The back of a machine guard has a window, so that people can see the moving arm and through the machine. Please design what fills it.

Datum: the window's centre. The opening is 1250 mm wide and 378 mm high, in an aluminium wall 1320 mm wide whose top edge is 211 mm above the centre. M4 studs stand out 10.5 mm to the rear, at x ±125, ±375 and ±625, y ±197, and at x ±633, y 0. Washers and lock nuts take up 5.8 mm of them.

At the end of its travel the arm stops 37 mm inside the wall's rear face; after an overrun, 15 mm. A person may push with 150 N in the middle and must not reach the arm. Temperatures vary by 20 K.

One per machine, 150 a year.

It must be clear and must not shatter when someone leans on it, so I take polycarbonate rather than acrylic. It is routed from sheet in its protective film, then drilled.

The push sets the thickness. Between stud rows 394 mm apart, 4 mm sheet bends about 0.017 x 150 x 394² / 14 200 = 28 mm, less than the 37 mm to the arm. By the same formula 3 mm would bend 66 mm and touch it. The formula leaves out the sheet's stretching, so both would really bend less, but I don't count on that. After an overrun the arm is only 15 mm away, and 4 mm would miss that by 13 mm. So the sheet is 6 mm, which bends 28 x (4/6)³ = 8 mm. The studs leave room for only 4.7 mm under the washers, so I ask the wall's designer for studs 3 mm longer, which stand out 13.5 mm.

The pane laps the opening by 18 mm all round and so measures 1286 x 414 mm. That puts 10 mm of sheet outside the stud centres.

Polycarbonate grows more than aluminium: 41 x 10⁻⁶ x 633 x 20 = 0.52 mm at the end studs. Holes of 5.5 mm give each M4 stud 0.75 mm, so the sheet is not strained.

CAD program (build123d, mm):

```python
"""Rear guard pane. Its holes leave it room to grow with the warmth.

Here z is the height above the floor, and the window's centre lies at x 0, z 1059.
y runs through the sheet, to the rear from the wall's rear face.
"""

from build123d import *

UP = (0, 0, 1)
RIGHT = (1, 0, 0)
BACK = (0, 1, 0)
CUT = Mode.SUBTRACT


def grid(us, vs):
    return [(u, v) for u in us for v in vs]


def pair(half, middle=0):
    return (middle - half, middle + half)


def row(count, pitch, middle=0):
    return [middle + (k - (count - 1) / 2) * pitch for k in range(count)]


CLEAR = {3: 3.4, 4: 4.5, 5: 5.5, 6: 6.6, 8: 9, 12: 13.5}  # ISO 273
REAR_WINDOW_HALF, REAR_WINDOW_Z = 625, (870, 1248)  # the opening: half its width, and its lower and upper edges
REAR_PANE_T = 6  # a push of 150 N bends it 8, and the arm may come within 15; it needs studs that stand out 13.5
REAR_PANE_LAP = 18
PANE_STUD = 4
PANE_STUD_IN = 8
PANE_STUDS = (grid(row(6, 250), (REAR_WINDOW_Z[0] - PANE_STUD_IN, REAR_WINDOW_Z[1] + PANE_STUD_IN))
              + grid(pair(REAR_WINDOW_HALF + PANE_STUD_IN), [sum(REAR_WINDOW_Z) / 2]))


def aim(point, way):
    """A place whose z points along way."""
    return Plane(point, z_dir=way).location


def on(axis, level, points):
    """Points of a face across that axis, in space."""
    return [{"x": (level, u, v), "y": (u, level, v), "z": (u, v, level)}[axis] for u, v in points]


def pins(d, points, way, length, mode=Mode.ADD):
    with Locations(*[aim(p, way) for p in points]):
        Cylinder(d / 2, length, align=(Align.CENTER, Align.CENTER, Align.MIN), mode=mode)


def holes(d, points, way, depth):
    pins(d, points, way, depth, CUT)


def outline(corners):
    """A sketch through corners (u, v) or (u, v, radius)."""
    with BuildSketch() as sketch:
        Polygon(*[c[:2] for c in corners], align=None)
        for u, v, radius in (c for c in corners if len(c) > 2 and c[2]):
            fillet(sketch.vertices().sort_by_distance((u, v, 0))[0], radius)
    return sketch.sketch


def rect(u, v, radius=0):
    return outline([(u[0], v[0], radius), (u[1], v[0], radius), (u[1], v[1], radius), (u[0], v[1], radius)])


def prism(axis, sketch, span, mode=Mode.ADD):
    """Extrudes a sketch along an axis: of (y, z) along x, (x, z) along y, (x, y) along z."""
    low, high = sorted(span)
    plane, way = {"x": (Plane.YZ.offset(low), RIGHT), "y": (Plane.XZ.offset(-low), BACK), "z": (Plane.XY.offset(low), UP)}[axis]
    extrude(plane * sketch, amount=high - low, dir=way, mode=mode)


(low, high), lap = REAR_WINDOW_Z, REAR_PANE_LAP
with BuildPart() as pane:
    prism("y", rect(pair(REAR_WINDOW_HALF + lap), (low - lap, high + lap), 5), (0, REAR_PANE_T))
    holes(CLEAR[PANE_STUD] + 1, on("y", 0, PANE_STUDS), BACK, REAR_PANE_T)

result = pane.part
```
